Under the hinge of a band saw hangs a sheet-steel drip tray, and this piece hangs it from the arm's upright end face. The face has two M6 threads, level and 28 mm apart. The tray's floor falls toward the machine at 31 degrees and crosses the plane of that face 78 mm below the threads; it reaches 91 mm inward and 66 mm outward from there. The hanger may be welded to the floor, but coolant must still run past it on both sides; the floor is at least 120 mm wide there, and reaches at least 43 mm sideways past each thread. Someone may lean on either end of the tray with 100 N. One goes into each of 1,200 saws a year.

A single bent strip reaches from the screws to the floor. I cut it from 3 mm S235 and bend it once, by 59 degrees, so that its foot lies flat on the sloping tray.

The foot is 25 mm long, enough for a weld along its edges. The strip is 48 mm wide: it takes both 6.6 mm screw holes with 10 mm beside each centre, and it leaves most of the floor open for coolant on either side.

A hand on the inner end is the worst load. It acts 92 mm from the strip, whose weakest section, across the two holes, is 34.8 mm wide. The bending stress there is 100 x 92 / (34.8 x 9 / 6) = 176 MPa, within the 235 MPa of the steel. At 2 mm thickness the same load would give 397 MPa and bend it for good.

CAD program (CadQuery, mm):

```python
"""Drip hanger, placed as in the saw: x points outward and z up.

The arm's end face lies at x = 353, and its two threads at z = 644.
"""

from math import cos, radians, sin, tan
import cadquery as cq

SHEET = 3
ARM_END = 353
HANGER_SCREWS = [(-2, 644), (26, 644)]
DRIP_LOW = (262, 510)
DRIP_T = 1.5
DRIP_SLOPE = 31

slope = radians(DRIP_SLOPE)


def on_drip(s, height):
    """The point (x, z) at s along the drip's slope and height square to it."""
    return (
        DRIP_LOW[0] + s * cos(slope) - height * sin(slope),
        DRIP_LOW[1] + s * sin(slope) + height * cos(slope),
    )


def corner(x, height):
    """The point (x, z) where the upright at x meets the slope at height."""
    return x, DRIP_LOW[1] + (x - DRIP_LOW[0]) * tan(slope) + height / cos(slope)


x, lift = ARM_END + SHEET / 2, DRIP_T + SHEET / 2
run = (x - DRIP_LOW[0]) / cos(slope) + lift * tan(slope)
inner = corner(ARM_END, DRIP_T + SHEET)
outer = corner(ARM_END + SHEET, DRIP_T)

# Bent sheet, with an inside radius of one sheet thickness
part = (
    cq.Workplane("XZ", origin=(0, 36, 0))
    .polyline([
        (ARM_END, 655),
        inner,
        on_drip(run - 25, DRIP_T + SHEET),
        on_drip(run - 25, DRIP_T),
        outer,
        (ARM_END + SHEET, 655),
    ])
    .close()
    .extrude(48)
    .edges(cq.selectors.NearestToPointSelector((inner[0], 12, inner[1])))
    .fillet(SHEET)
    .edges(cq.selectors.NearestToPointSelector((outer[0], 12, outer[1])))
    .fillet(2 * SHEET)
)

# Screw holes
screws = (
    cq.Workplane("YZ", origin=(ARM_END, 0, 0))
    .pushPoints(HANGER_SCREWS)
    .circle(6.6 / 2)
    .extrude(SHEET)
)

result = part.cut(screws)
```
